Behind this cover sit the live brush parts of a 90 V DC motor. A fitter takes it off to change a brush, on the machine, and nobody else should reach in.

The motor's end shield has a flat port face of 39 x 62 mm. The opening in its middle measures 30 x 53 mm, but a boss fills 6.5 x 6.5 mm of it in each of two opposite corners. The bosses carry the two M4 threads, at (14, 25.5) and (-14, -25.5) mm from the centre of the face. A rubber gasket of the same size, with 5 mm corner radii, lies between and is 0.85 mm thick when pressed. The nearest live screw head is 9.3 mm below the port face.

The cover must press the gasket all round, keep dust and fingers out and withstand a knock from a tool. Its edges must not overhang those of the port face, or they will catch on things. Air is dry and up to 40 °C. Each motor has two ports, so 6,000 covers a year.

Nothing here needs depth: the port face is flat and the live parts lie 9.3 mm below it. With the gasket, a flat plate keeps about 10 mm from them. So the cover is a plain blank of DC01 steel, 1.2 mm thick and painted. Steel takes a knock that would crack a thin plastic lid.

At 6,000 a year a compound die pays. It pierces the holes and blanks the outline in one stroke, so the holes stay true to the edge.

The outline is 39 x 62 mm with 5 mm corners, flush with the port, so it backs the whole gasket and leaves no edge to catch. It overlaps the opening by 4.5 mm on every side.

Two 4.5 mm holes for M4 screws lie in opposite corners. Two screws make brush changes quicker than four, and on the diagonal they spread their pressure over both halves of the gasket. Each hole keeps 3.25 mm of metal to the edges.

The part in CadQuery (millimetres):

```python
"""Brush cover."""

import cadquery as cq

CLEAR = {4: 4.5}
PORT = (39, 62)
LID_T = 1.2
LID_R = 5
LID_INSET = 5.5


def lid_screws(size):
    return [(s * (size[0] / 2 - LID_INSET), s * (size[1] / 2 - LID_INSET)) for s in (-1, 1)]


size = PORT
thickness = LID_T

result = (
    cq.Workplane("XY")
    .rect(*size)
    .extrude(thickness)
    .edges("|Z")
    .fillet(LID_R)
    .pushPoints(lid_screws(size))
    .circle(CLEAR[4] / 2)
    .cutThruAll()
)
```
